Design the sliding boom of a cutter. Seen from the tip, w is to the right, h up, from the section's middle.

It runs between four grooved rollers, 200 apart along it, on 10 mm hardened rods at w 13, h ±38.5. Their support reaches 146 each way from the rollers' middle. The tip goes out 1,749 from there and returns 1,500. Head and payload, 9 kg, hang 50 beyond it.

A rack 15 square, on M5 screws 6.4 from its back, has its back at w 2 and its top at h 40. A pinion of 22 stands left of it, ending at h 26. The cover's slot spans w -32 to 40, h -49 to 48.

Inside run four 12 mm lines and a 6.5 mm cable. Near the tip one line leaves left, three right, the cable beside the rearmost of these, through grommets of 21 bore for a 25 hole. Plates close both ends. Stops sit on the right at h 28.5, 90 and 1,912 from the tail, on M5 pairs 16 apart. 300 a year.

A constant section with grooves, a hollow and a shoulder is an extrusion, and 600 m a year pays for its die. I choose 6063-T6, 50 x 80, with walls of 3.

The length is 2,000. Fully out, 251 stays behind the rollers' middle, enough for the support and the rear stop. Tip load alone sags it 88 x 1,700² x (1,700 + 200) / (3 x 70,000 x 1,000,000) = 2.3 mm, as the 200 between the rollers bends too.

The rods' centres lie 1.5 inside top and bottom, so each groove closes past the rod's middle once its edges are rolled down, and 3.5 stands out for the rollers. The upper left is cut down to h 25 as a shoulder. The rack sits there over a channel for its nuts, and the pinion turns beside it with 1 to spare.

Ports in the corners are tapped M6 for the end plates, so nothing is welded. One 25 hole on the left and three on the right let the lines out near the tip, where bending is small.

CAD program (CadQuery, mm):

```python
"""Boom. x runs from the tail to the tip."""

import cadquery as cq

PITCH = {5: 0.8}
RACK_W = 15
RACK_SCREW = 6.4  # from the back
NUT_LIP, NUT_SLOT, NUT_NECK = 5.5, (8.4, 7), 5.5  # channel for ISO 4032 M5 nuts
ROD_D, ROD_SUNK = 10, 1.5
PORT = 5  # screw port at the core size of M6
BOOM_W, BOOM_H, BOOM_L, BOOM_WALL = 50, 80, 2000, 3
BOOM_RIDGE, BOOM_ROD_W = 2, 13
BOOM_GROOVES, BOOM_GROOVE_R = (19, 12, -30), 1.5  # along its left side
BOOM_SEAT = BOOM_H / 2 - RACK_W
BOOM_ROD_H = BOOM_H / 2 - ROD_SUNK
BOOM_OUTLINE = [(-BOOM_W / 2, -BOOM_H / 2, 3), (BOOM_W / 2, -BOOM_H / 2, 3), (BOOM_W / 2, BOOM_H / 2, 2), (BOOM_RIDGE, BOOM_H / 2), (BOOM_RIDGE, BOOM_SEAT), (-BOOM_W / 2, BOOM_SEAT, 2)]
BOOM_PORTS = [(-18, -33), (18, -26), (18, 17), (-18, 18)]
BOOM_TIP_Y = -1449
BOOM_TAIL_Y = BOOM_TIP_Y + BOOM_L
REACH = (-1200, 300)
STOP_L = 30
STOP_PITCH = 16
BOOM_STOP_H = 28.5
SUPPORT_W = 292
BOOM_STOP_Y = (REACH[0] - SUPPORT_W / 2 - STOP_L / 2, REACH[1] + SUPPORT_W / 2 + STOP_L / 2)

GROMMET_HOLE = 25
LEAD_EXIT = (BOOM_L - 45, -6)
HOSE_EXITS = [(BOOM_L - back, -4.5) for back in (20, 50, 80)]
STOP_HOLES = [(BOOM_TAIL_Y - y + x, BOOM_STOP_H) for y in BOOM_STOP_Y for x in (-STOP_PITCH / 2, STOP_PITCH / 2)]


def outline(points):
    """A closed outline; a point's third number rounds that corner."""
    corners = [p[:2] for p in points]
    sketch = cq.Sketch().polygon([*corners, corners[0]])
    for x, y, r in (p for p in points if len(p) == 3):
        sketch = sketch.reset().vertices(cq.selectors.NearestToPointSelector((x, y, 0))).fillet(r)
    return sketch.reset()


def mirrored(half):
    """A symmetric outline from its right half."""
    return [*half, *((-p[0], *p[1:]) for p in reversed(half))]


def nut_channel(x, top):
    """The slot under a rack, for the nuts of its screws."""
    w, h = NUT_SLOT
    return [(x + u, top + v) for u, v in mirrored([(NUT_NECK / 2, 1), (NUT_NECK / 2, -NUT_LIP), (w / 2, -NUT_LIP), (w / 2, -NUT_LIP - h)])]


w, h = BOOM_W / 2, BOOM_H / 2
iw, ih = w - BOOM_WALL, h - BOOM_WALL
cable_way = outline([(-iw, -27, 1), (-12, -27, 4), (-12, -ih, 1), (5, -ih, 1), (5, -30.5, 3), (12, -30.5, 1), (12, -20.5, 4), (iw, -20.5, 1),
                     (iw, 11.5, 1), (12, 11.5, 4), (12, 24, 1), (5, 24, 1), (5, 9.5, 3), (-iw, 9.5, 1)])

section = cq.Workplane("YZ")
boom = (
    section.placeSketch(outline(BOOM_OUTLINE)).extrude(BOOM_L)
    .cut(cq.Workplane("YZ").placeSketch(cable_way).extrude(BOOM_L))
    .cut(cq.Workplane("YZ").polyline(nut_channel(BOOM_RIDGE - RACK_SCREW, BOOM_SEAT)).close().extrude(BOOM_L))
    .cut(cq.Workplane("YZ").pushPoints([(-w, height) for height in BOOM_GROOVES]).circle(BOOM_GROOVE_R).extrude(BOOM_L))
    .cut(cq.Workplane("YZ").pushPoints([(BOOM_ROD_W, side * BOOM_ROD_H) for side in (-1, 1)]).circle(ROD_D / 2).extrude(BOOM_L))
    .cut(cq.Workplane("YZ").pushPoints(BOOM_PORTS).circle(PORT / 2).extrude(BOOM_L))
)

# M6 threads in the ports, at the tail and at the tip
boom = (
    boom
    .cut(cq.Workplane("YZ").pushPoints(BOOM_PORTS).circle(6 / 2).extrude(18))
    .cut(cq.Workplane("YZ", origin=(BOOM_L, 0, 0)).pushPoints(BOOM_PORTS).circle(6 / 2).extrude(-18))
)

# exits of the lead and the hoses
boom = (
    boom
    .cut(cq.Workplane("XZ", origin=(0, -w, 0)).center(*LEAD_EXIT).circle(GROMMET_HOLE / 2).extrude(-BOOM_WALL))
    .cut(cq.Workplane("XZ", origin=(0, w, 0)).pushPoints(HOSE_EXITS).circle(GROMMET_HOLE / 2).extrude(BOOM_WALL))
)

# M5 threads for the stops, with their core holes
boom = (
    boom
    .cut(cq.Workplane("XZ", origin=(0, w, 0)).pushPoints(STOP_HOLES).circle(5 / 2).extrude(11))
    .cut(cq.Workplane("XZ", origin=(0, w, 0)).pushPoints(STOP_HOLES).circle((5 - PITCH[5]) / 2).extrude(11 + 3 * PITCH[5]))
)

result = boom
```
